- Stops liquid from running into an instrument through the gap round its dock, the block into which disposables are plugged.
- Dock: acetal, 87 mm square with 16 mm corners, fixed to the frame. It is pushed in from the front through the seal, which is already in place. Its leading edge has a 0.6 mm chamfer.
- Light ring: polycarbonate, 3 mm thick, carried by the front bezel and not by the dock. Its hole is 90.2 mm wide and 90.5 mm high with 17.6 mm corners, concentric with the dock at the ring's front. The seal is glued into this hole. 
- The ring leans back 4.5° from the dock's front, so the dock's section in its plane is 87.3 mm high.
- The ring glows, and the seal should not look like a dark line beside it.
- Still in use; wiped with 70% ethanol; 100 a year.

Dock and light ring hang on different parts, so the 1.6 mm gap between them will vary, and a soft ring has to take that up.

- **Squeeze.** The band is 2.0 mm wide in a 1.6 mm gap, so it is pressed by 0.4 mm, or 20%, at the sides and all round its front. Ring and seal are cut square to their leaning plane, so over their 3 mm they drop 3 x sin 4.5° = 0.24 mm against the dock: at the back the squeeze is 0.64 mm (32%) above and 0.16 mm (8%) below. The dock can sit nearly 0.4 mm off centre before one side loses contact, but if it sits more than 0.16 mm high, only the front part of the band still touches below. The dock's 0.6 mm chamfer is larger than the squeeze at the front, where it meets the band, so it spreads the band on its way in and does not catch it. The glue keeps the dock from pushing the seal out of the ring.
- **Shape.** The inside measures 86.2 x 86.5 mm. The extra height follows the dock's section in the leaning plane; a square seal would press harder above and below than at the sides.
- **Closed ring.** It is cut in one piece, without a joint that could leak.
- **Material.** Translucent polyurethane rubber lets the ring's light through. It is cut along its outline from flat 3 mm sheet, the ring's own thickness, so it needs no mould.

The model, in OpenSCAD:

```openscad
// Dock seal.

$fn = 96;

FACE_LEAN = 4.5;  // the light ring's lean from upright, in degrees
PANEL_T = 3;
DOCK_GAP = 1.6;
DOCK_SQUEEZE = 0.4;
DOCK = 87;
DOCK_R = 16;

eps = 0.01;

// An outline in the leaning face, so far from the dock.
module round_dock(gap) {
    offset(r = DOCK_R + gap)
        square([DOCK - 2 * DOCK_R, DOCK / cos(FACE_LEAN) - 2 * DOCK_R], center = true);
}

module seal() {
    difference() {
        translate([0, 0, -PANEL_T])
            linear_extrude(height = PANEL_T)
                round_dock(DOCK_GAP);
        translate([0, 0, -PANEL_T - eps])
            linear_extrude(height = PANEL_T + 2 * eps)
                round_dock(-DOCK_SQUEEZE);
    }
}

seal();
```
